Six three-way solenoid valves work a photoresist pump's diaphragms. Design the block that carries and supplies them. In mm: x across, y up, z from the wall.

Base: z 2, M3 screws at x −19 and 31, y 114.

The valves sit at y 121, x −24, −14, −4, 6, 16 and 36. Each has its outlet at z 31, vacuum at 26, pressure at 21, and M2 screws at −2.5/28.5 and 2.5/23.5 (x from its middle/z). The first five take 300 kPa, the last regulated air to 138 kPa; all share −70 kPa.

M3 hose elbows sit at y 106: outlets at z 31, opposite the first five valves and at x 26; at z 21, 300 kPa at x −4, its M5 pressure switch at x 6, regulated air at x 26. Vacuum elbow: z 37, x 1, y 114.

1,500 a year.

Six valves have 18 ports. Drilled galleries join them inside one block, so only nine hose elbows are needed.

One gallery at z 26 brings vacuum to all six valves. At z 21 two galleries start from opposite ends and stop 6.6 mm apart, which keeps the 300 kPa and the regulated air separate. The first five outlets run straight through to their elbows; the last valve's goes along a short gallery at z 31 to x 26.

The galleries are 2.4 across and 5 apart, so 2.6 of metal stands between them. The longest is 66 deep, or 27.5 diameters, and is gun-drilled. Each is shut at its mouth by a pressed-in 2.5 ball.

The block is 70 x 15 x 35, milled from 6061-T6 aluminium: it carries only air, and aluminium is light and drills easily. Anodising protects the surface. The valves' M2 threads are cut into the upper face, and two M3 threads in the face toward the wall hold the block.

The part in build123d (millimetres):

```python
"""Air manifold."""

import math
from build123d import *

X, Y, Z = Vector(1, 0, 0), Vector(0, 1, 0), Vector(0, 0, 1)
PITCH = {2: 0.4, 2.5: 0.45, 3: 0.5, 4: 0.7, 5: 0.8, 6: 1, 8: 1, 10: 1, 11.11: 1.27, 12: 1.5, 16: 1.5, 30: 1, 32: 1}  # fine from M8 on; 11.11 is 7/16-20 UNF
DEPTH = {2: 4, 2.5: 7.5, 3: 6, 4: 7.5, 5: 5.5}  # of blind threads
GALLERY = 2
FRAME_T = 2
MANIFOLD_X0, MANIFOLD_X1, MANIFOLD_Y0, MANIFOLD_Y1, MANIFOLD_Z = -29, 41, 106, 121, 37
STATION_PITCH, AIR_PITCH, VACUUM_Z = 10, 5, 26
WORK_Z, PRESSURE_Z = VACUUM_Z + AIR_PITCH, VACUUM_Z - AIR_PITCH
*VALVE_XS, GAP_X, FEED_VALVE_X = [MANIFOLD_X0 + (k + 0.5) * STATION_PITCH for k in range(7)]
STATIONS = [*VALVE_XS, FEED_VALVE_X]
SOLENOID_SCREWS = [(-2.5, -2.5), (2.5, 2.5)]
LINES = [(MANIFOLD_X0, FEED_VALVE_X, VACUUM_Z), (MANIFOLD_X0, VALVE_XS[-1], PRESSURE_Z), (MANIFOLD_X1, GAP_X, PRESSURE_Z), (MANIFOLD_X1, GAP_X, WORK_Z)]
LINE_D = 2.4
LINE_Y = MANIFOLD_Y1 - 7
LINE_PAST = 1
FRONT_ELBOWS = [*[(x, WORK_Z, 45) for x in (*VALVE_XS, GAP_X)], (VALVE_XS[2], PRESSURE_Z, 90), (GAP_X, PRESSURE_Z, 110)]
SWITCH_X = VALVE_XS[3]
VACUUM_X = VALVE_XS[2] + STATION_PITCH / 2  # the vacuum enters through the face away from the wall
MANIFOLD_SCREWS = [(x, LINE_Y) for x in (MANIFOLD_X0 + STATION_PITCH, MANIFOLD_X1 - STATION_PITCH)]


def at(x, y, z, way=Z):
    """The place of a piece whose own z points along way."""
    return Plane((x, y, z), x_dir=Z.cross(way) * math.copysign(1, way.X) if way.X else X, z_dir=way).location


def outline(*corners):
    """A face through corners (u, v) or (u, v, radius)."""
    with BuildSketch(mode=Mode.PRIVATE) as face:
        Polygon(*[c[:2] for c in corners], align=None)
        for u, v, r in (c for c in corners if len(c) == 3):
            fillet(face.vertices().sort_by_distance((u, v))[0], r)
    return face.face() if face.face().normal_at().Z > 0 else -face.face()


def turned(*corners, place=Location(), mode=Mode.ADD):
    """A profile of (radius, z), revolved."""
    revolve(place * (Plane.XZ * outline(*corners)), Axis(place), mode=mode)


def rod(d, z0, z1, place=Location(), mode=Mode.ADD):
    with Locations(place * Pos(0, 0, (z0 + z1) / 2)):
        Cylinder(d / 2, abs(z1 - z0), mode=mode)


def slab(x0, x1, y0, y1, z0, z1, mode=Mode.ADD):
    with Locations(((x0 + x1) / 2, (y0 + y1) / 2, (z0 + z1) / 2)):
        Box(abs(x1 - x0), abs(y1 - y0), abs(z1 - z0), mode=mode)


def drill(mouth, way, d, depth):
    """A drilled hole with its point."""
    turned((0, 0), (d / 2, 0), (d / 2, depth), (0, depth + 0.3 * d), place=at(*mouth, way), mode=Mode.SUBTRACT)


def tap(mouth, way, d, depth=None, drilled=None):
    """A blind tapped hole, as a rule drilled three pitches deeper."""
    depth = depth or DEPTH[d]
    drill(mouth, way, d - PITCH[d], drilled or depth + 3 * PITCH[d])
    rod(d, 0, depth, at(*mouth, way), Mode.SUBTRACT)


def gallery(start, last, z):
    """Mouth, way, diameter and depth of one of the manifold's galleries."""
    return Vector(start, LINE_Y, z), X * math.copysign(1, last - start), LINE_D, abs(last - start) + LINE_PAST


with BuildPart() as manifold:
    slab(MANIFOLD_X0, MANIFOLD_X1, MANIFOLD_Y0, MANIFOLD_Y1, FRAME_T, MANIFOLD_Z)
    for line in LINES:
        drill(*gallery(*line))
    for x in STATIONS:
        for z in (WORK_Z, VACUUM_Z, PRESSURE_Z):
            drill((x, MANIFOLD_Y1, z), -Y, GALLERY, MANIFOLD_Y1 - LINE_Y + LINE_PAST)
        for u, v in SOLENOID_SCREWS:
            tap((x + u, MANIFOLD_Y1, VACUUM_Z - v), -Y, 2)
    for x, z, _ in FRONT_ELBOWS:
        tap((x, MANIFOLD_Y0, z), Y, 3)
    tap((SWITCH_X, MANIFOLD_Y0, PRESSURE_Z), Y, 5)
    tap((VACUUM_X, LINE_Y, MANIFOLD_Z), -Z, 3)
    drill((VACUUM_X, LINE_Y, MANIFOLD_Z), -Z, 3 - PITCH[3], MANIFOLD_Z - VACUUM_Z + LINE_PAST)
    for x, y in MANIFOLD_SCREWS:
        tap((x, y, FRAME_T), Z, 3)

result = manifold.part
```
